Solder blown off the iron's tip bounces about in an open-topped steel box. Roof as much of that box as the iron allows; the roof is welded on for good.

Datum is the centre of the box's floor, x right, y back, z up. The box measures 74 x 100 mm outside with 1 mm walls. Its left wall's edge rises evenly from z = 63 at the front to z = 74 at the back, where the rear wall has the same height. From y = 8 backwards the right wall stands taller, up to z = 80, with its inner face at x = 36. The tip comes down to x = 25, y = -20, z = 43, from above and leaning right. With it comes a wire arm: one link's end reaches left to x = -18 and down to z = 57, between y = -37 and -29. At roof height nothing of the arm lies behind y = 1. The jet blows to the right. Yearly quantity: 300.

What can't be covered decides the shape. The arm's link dips below the roof's level as far left as x = -18, so the left strip stops at x = -21. Behind the tip the arm ends at y = 1, and I start the rear part at y = 14. The lid becomes an L, with its inner corner rounded to 4 mm, and leaves the front right open for iron and arm.

It is 1 mm stainless 304, like the hot, fluxy box that it is welded to: laser-cut, folded and tumbled. It lies at the slope of the left wall, 11 in 100. A short flange on the left and one at the rear drop 5 mm below the sheet, outside the walls. They locate the lid, keep spatter from the joint and give an edge for the TIG tacks. With square bends that begin at the walls' outer faces they would stand too far off for that: 1 mm from the left wall and 1.1 to 1.5 mm from the rear one, as much as the sheet is thick or more. So the left bend begins 0.8 mm further to the right and the rear one 0.9 mm further forward, and the rear flange is bent by 96 degrees instead of 90, to hang parallel to its wall. Both gaps are 0.2 mm, and the lid rides on its bends, with the sheet 0.4 mm above the walls' edges. The notch between the two bends reaches 0.8 to 0.9 mm inside the walls, and a tack fills it. On the right the sheet is flat and ends 0.2 mm from the tall wall, to which it is tacked directly.

The part in OpenSCAD (millimetres):

```openscad
// Dross lid. Roofs the left side and the rear of the box; the tip dips in beside it.
//
// Drawn level, with z = 0 on the sheet's underside. In place this origin lies 68.9 above the centre
// of the box's floor, and the lid is tilted by 6.3 degrees, up to the back.

$fn = 96;

SEAM = 0.2;
FLAG_T = 1;
DROSS_W = 74;
DROSS_L = 100;
DROSS_LIP = 4;
DROSS_MOUTH = [-21, 14];
MOUTH_R = 4;

x = DROSS_W / 2;
y = DROSS_L / 2 + 0.3;
// The bends begin inside the walls' outer faces, so that the flanges hang 0.2 off the walls
side = FLAG_T - SEAM - x;
edge = x - FLAG_T - SEAM;
rear = y - 0.9;

// Points on an arc about c, from angle a to angle b
function arc(c, r, a, b) =
    let (n = ceil($fn * abs(b - a) / 360))
    [for (i = [0 : n]) let (w = a + (b - a) * i / n) c + r * [cos(w), sin(w)]];

// Bends sheet down from an edge of its upper face, and runs on for leg.
// The edge starts at the origin and runs along z; x points ahead, y up.
module flange(width, leg, t, angle = 90) {
    r = t;  // inside the bend
    hinge = [0, -r - t];
    out = [sin(angle), cos(angle)];
    run = leg * [cos(angle), -sin(angle)];
    root = t / 2;  // reaches into the sheet
    linear_extrude(width)
        polygon(concat(
            [[-root, -t], [-root, 0]],
            arc(hinge, r + t, 90, 90 - angle),
            [hinge + (r + t) * out + run, hinge + r * out + run],
            arc(hinge, r, 90 - angle, 90)
        ));
}

module sheet() {
    linear_extrude(FLAG_T)
        polygon(concat(
            [[side, -y], [DROSS_MOUTH[0], -y]],
            arc(DROSS_MOUTH + [MOUTH_R, -MOUTH_R], MOUTH_R, 180, 90),
            [[edge, DROSS_MOUTH[1]], [edge, rear], [side + 1, rear],
             [side + 1, rear - 1], [side, rear - 1]]
        ));
}

union() {
    sheet();
    translate([side, -y, FLAG_T])
        rotate([90, 0, 180])
            flange(rear - 1 + y, DROSS_LIP, FLAG_T);
    translate([side + 1, rear, FLAG_T])
        rotate([90, 0, 90])
            flange(edge - side - 1, DROSS_LIP, FLAG_T, 96);  // upright once the lid is tilted
}
```
